- This piece closes the rear of a 62 mm drive stack. It holds an encoder's read head and steadies a rotating cable tube.
- Datum: the brake's rear face, z = 0, with z rearward. Angles count from the cable passage.
- Brake: 62 mm across, with a 47.97 mm spigot, 1 mm long.
- Read head: 47.96 mm across, from z = 1.2 to 5.3, glued in. Its two magnetic rings run 0.3 mm inside it.
- Tube bearing: 10 × 15 × 3, from z = 6 to 9. It must be free to slide endways.
- Three M3 screws from behind clamp the whole stack, on a 56 mm circle at 60°, 180° and 300°. They hold down a 90 N spring.
- Circuit board: front face at z = 10, on 3.5 mm spacers, with M3 screws on the same circle at 0°, 120° and 240°.
- Leads: a grommet for a 7.5 mm hole, at radius 18.5.
- Indoors; 55 a year.

Read head and tube bearing must share one axis, or the 0.3 mm gap closes on one side. So the 48 mm recess and the bearing's seat are bored in one chucking, in 6061 aluminium. The same recess fits over the brake's spigot and centres the cap.

The rim is 7 mm wide and 6.5 mm deep. It takes three clearance holes of 3.4 mm and, between them, three tapped M3 holes, so the board comes off without opening the stack. The board's spacers then end exactly at z = 10.

The floor behind the read head is only 1.2 mm thick, too thin for a 3 mm bearing. A hub of 19 mm therefore runs on to z = 9, with a 2 mm wall, and stays 1 mm clear of the board. Its seat is 15.02 mm, so the bearing slides. Anodising leaves the fits masked.

The model, in OpenSCAD:

```openscad
/* Encoder cap. Here the brake's rear face lies at z = -45 and z points forward, so the cap reaches back to z = -54; the cable passage lies toward +y. */

$fn = 180;

M3 = 3;
M3_CLEARANCE = 3.4;
SMALL_HOLE = 7.5;
TIGHT = 0.02;
LEAD_IN = 0.4;
TUBE_BEARING = [10, 15, 3, 11.6];
MODULE_D = 62;
MODULE_PCD = 56;
BRAKE_END = -45;
ENCODER_END = -50.3;
STACK_END = -51.5;
BRAKE_SPIGOT = 48;
TUBE_ENDS = [-54, 27];
CAP_HUB = 19;
STACK_SCREWS = 270;  // angle of the first of three
DRIVER_SCREWS = 90;
LEAD_HOLE = [0, 18.5];  // the leads pass the brake, the encoder and the driver here
eps = 0.1;

module ring(pcd, count, first = 0) {
    for (k = [0 : count - 1])
        rotate([0, 0, first + 360 * k / count])
            translate([pcd / 2, 0, 0])
                children();
}

// A hole through the cap's flange and floor.
module bore(d) {
    translate([0, 0, STACK_END - eps])
        cylinder(d = d, h = BRAKE_END - STACK_END + 2 * eps);
}

// The cap holds the encoder's head and the cable tube's rear bearing in line; the bearing floats in it.
module encoder_cap_profile() {
    rim = MODULE_D / 2;
    room = BRAKE_SPIGOT / 2;
    seat = (TUBE_BEARING[1] + TIGHT) / 2;
    hub = CAP_HUB / 2;
    low = TUBE_ENDS[0];
    polygon([
        [seat + LEAD_IN, low],
        [hub - LEAD_IN, low],
        [hub, low + LEAD_IN],
        [hub, STACK_END],
        [rim, STACK_END],
        [rim, BRAKE_END],
        [room + LEAD_IN, BRAKE_END],
        [room, BRAKE_END - LEAD_IN],
        [room, ENCODER_END],
        [seat, ENCODER_END],
        [seat, low + LEAD_IN]
    ]);
}

module encoder_cap() {
    difference() {
        rotate_extrude() encoder_cap_profile();
        ring(MODULE_PCD, 3, STACK_SCREWS) bore(M3_CLEARANCE);
        ring(MODULE_PCD, 3, DRIVER_SCREWS) bore(M3);  // tapped
        translate(LEAD_HOLE) bore(SMALL_HOLE);
    }
}

encoder_cap();
```
